Design the plate that holds a pool robot's supply box on its trolley and cools the power supply inside. Sizes are in mm from the trolley's middle plane and from the ground.

- Uprights: two 22 mm tubes at ±118, each with M5 bolts at heights 560 and 650.
- Box: its back covers ±98 and heights 447 to 712. It is held by M4 screws at ±75, heights 500 and 658. Glue between its back and the plate, and a bonded seal under the head of each screw that enters the box, keep rain from the mains inside.
- Power supply: its 152 x 66 base is centred at height 605 and touches the plate through a window in the box. M4 screws sit at ±66, heights 581 and 629.
- Circuit board: M3 pillars at −81 and −35, heights 475 and 565.
- Earth: an M4 stud at 0, height 556.

The supply gives off 14 W; keep the plate within 30 K of the air. The box weighs about 3 kg and the trolley jolts over paving. It stands outdoors. We need 300 a year.

Heat decides this part. A flat aluminium plate with about 0.06 m² of back face in the open air sheds 14 W at roughly 14 / (0.06 x 10) = 23 K, before the box's walls help. I make it 3 mm thick, so that it spreads the heat from the supply's base and also carries the box without folds.

Laser cutting gives the outline and every hole in one operation, with no tool to pay for. The plate is 192 mm wide behind the box. It widens to 258 mm only between heights 538 and 672, where ears reach the uprights and leave 11 mm from bolt centre to edge.

It is powder-coated for outdoor use, but stays bare under the supply and round the earth stud, where paint would block heat and current. The slots are ornamental, and the four 4.5 mm holes at ±23, heights 464 and 690, take no screw either. The box's floor closes them, and none lies under the supply. The long slot passes only 6 mm above the supply, so the glue must run unbroken between that slot and the box's window.

The part in CadQuery (millimetres):

```python
"""Box plate. The power supply's heat sink, left bare under the supply and round the earth stud; drawn in (y, z)."""

import cadquery as cq

SIDES = (1, -1)  # left, right
POST_Y = 118
PLATE_SCREWS_Z = (560, 650)
BOX_Y = 98
BOX_Z = (447, 712)
BOX_PLATE_T, FLOOR_SCREWS_AT, PLATE_HOLES_AT = 3, (75, (500, 658)), (23, (464, 690))  # y, heights
PLATE_SLOTS, LONG_SLOT = [(53, 480, 22), (48, 502, 26), (42, 527, 32), (35, 548, 36)], (646, 96)  # y, z, length; z, length
PSU_Z = 605
SUPPLY_BOARD_Y = -58
SUPPLY_BOARD_Z = 520
SUPPLY_BOARD_L, SUPPLY_BOARD_W, EARTH_AT = 100, 56, (0, 556)


def outline(corners, thickness):
    """A plate through (u, v, corner radius)."""
    body = cq.Workplane("XY").polyline([c[:2] for c in corners]).close().extrude(thickness)
    for u, v, r in corners:
        body = body.edges(cq.selectors.NearestToPointSelector((u, v, thickness / 2))).fillet(r)
    return body


PSU_HOLES = [(u * 24, s * 66) for s in SIDES for u in SIDES]
PSU_SCREWS, FLOOR_SCREWS = [(y, PSU_Z + z) for z, y in PSU_HOLES], [(s * FLOOR_SCREWS_AT[0], z) for s in SIDES for z in FLOOR_SCREWS_AT[1]]
BOARD_HOLES = [(u * (SUPPLY_BOARD_L / 2 - 5), s * (SUPPLY_BOARD_W / 2 - 5)) for s in SIDES for u in SIDES]
PILLARS = [(SUPPLY_BOARD_Y + v, SUPPLY_BOARD_Z + u) for u, v in BOARD_HOLES]
FLOOR_HOLES = [(4.5, FLOOR_SCREWS), (3.4, PILLARS)]

z0, z1 = BOX_Z[0] + 2, BOX_Z[1] + 14
ear0, ear1, wide = PLATE_SCREWS_Z[0] - 22, PLATE_SCREWS_Z[1] + 22, POST_Y + 11
half = [(BOX_Y - 2, z0, 8), (BOX_Y - 2, ear0 - 20, 12), (wide, ear0, 10), (wide, ear1, 10), (BOX_Y - 2, ear1 + 20, 12), (BOX_Y - 2, z1, 8)]
plate = outline(half + [(-y, z, r) for y, z, r in half[::-1]], BOX_PLATE_T)

small = [(s * PLATE_HOLES_AT[0], z) for s in SIDES for z in PLATE_HOLES_AT[1]]
for d, places in (*FLOOR_HOLES, (4, [EARTH_AT]), (4.5, [*PSU_SCREWS, *small]), (5.5, [(s * POST_Y, z) for s in SIDES for z in PLATE_SCREWS_Z])):
    plate = plate.pushPoints(places).circle(d / 2).cutBlind(BOX_PLATE_T)

for s in SIDES:  # ornamental slots, which the box's floor closes
    for y, z, length in PLATE_SLOTS:
        plate = plate.pushPoints([(s * y, z)]).slot2D(length, 4, s * 45).cutBlind(BOX_PLATE_T)
plate = plate.pushPoints([(0, LONG_SLOT[0])]).slot2D(LONG_SLOT[1], 4).cutBlind(BOX_PLATE_T)

result = plate
```
